- Sliding strip between a movable painting support and the fixed beam under it. It also guides the support along the beam.
- Datum: the beam's top face, on its slot line.
- The beam's slot is 8.2 mm wide between lips 3 mm deep, and opens to 14 mm below them.
- The support's bar above has the same slot facing down, and is 387 mm long. Crossbars close both its ends, the second one after the strip is in.
- M8 cap screws hold the support's posts to this bar from below. Their heads stand in the bar's slot, down to 6 mm above its lower face, and are there before the strip goes in.
- The strip stays with the bar when the support is lifted off.
- Load: 500 N on one strip. Moved by hand, without grease, in a clean room.
- 40 a year.

Dry sliding on anodised aluminium calls for acetal. One constant section does three jobs, so the strip needs no screws, and straight cuts along it make the whole shape. 40 a year are only 15.4 m, too little for an extrusion die, so it is milled from 12 mm acetal sheet.

Below, a tongue 7.9 mm wide and 3 mm deep runs in the beam's slot with 0.3 mm of play. Chamfers of 0.5 mm lead it in.

In the middle, a pad 20 mm wide and 2 mm thick carries the load. Beside the slot it bears on 11.8 x 385 = 4540 mm², so 500 N gives only 0.11 MPa.

Above, a 7.6 mm neck passes the bar's lips to a head 13 mm wide. The head is wider than the 8.2 mm slot, so the strip can't drop out when the support is lifted. It slides in from the bar's end, and the crossbars then hold it lengthwise.

The strip is 385 mm long, which gives it 2 mm of play between the crossbars. At the bar's full 387 mm it would have none, and over 20 K acetal grows 0.7 mm more than the aluminium.

The head is 2 mm high. Its top lies 7.5 mm above the beam, which is 5.5 mm above the bar's lower face and leaves 0.5 mm to the heads of the M8 screws. A head 2.5 mm high would end just where they do, and in a slightly shallow slot the support would rest on its screws and not on the pad.

The model, in OpenSCAD:

```openscad
// Glide.

$fn = 96;

FLAT = 19;
LIP = 3;
NUT_W = 13;
TONGUE_W = 7.9;
LEAD_IN = 0.5;
REST_L = 425;
REST_PAD = 2;
REST_BAR_L = REST_L - 2 * FLAT;
GLIDE_L = REST_BAR_L - 2;  // play between the crossbars, as acetal grows more than aluminium
GLIDE_W = 20;
GLIDE_WAIST = 7.6;
GLIDE_NECK = REST_PAD + LIP + LEAD_IN;
GLIDE_HEAD = 2;  // it ends 0.5 below the heads of the posts' screws
GLIDE_HALF = [
    [TONGUE_W / 2 - LEAD_IN, -LIP],
    [TONGUE_W / 2, LEAD_IN - LIP],
    [TONGUE_W / 2, 0],
    [GLIDE_W / 2, 0],
    [GLIDE_W / 2, REST_PAD],
    [GLIDE_WAIST / 2, REST_PAD],
    [GLIDE_WAIST / 2, GLIDE_NECK],
    [NUT_W / 2, GLIDE_NECK],
    [NUT_W / 2, GLIDE_NECK + GLIDE_HEAD]
];

module glide_profile() {
    polygon(concat(
        GLIDE_HALF,
        [for (i = [len(GLIDE_HALF) - 1 : -1 : 0]) [-GLIDE_HALF[i][0], GLIDE_HALF[i][1]]]
    ));
}

rotate([90, 0, 90])
    linear_extrude(height = GLIDE_L, center = true)
        glide_profile();
```
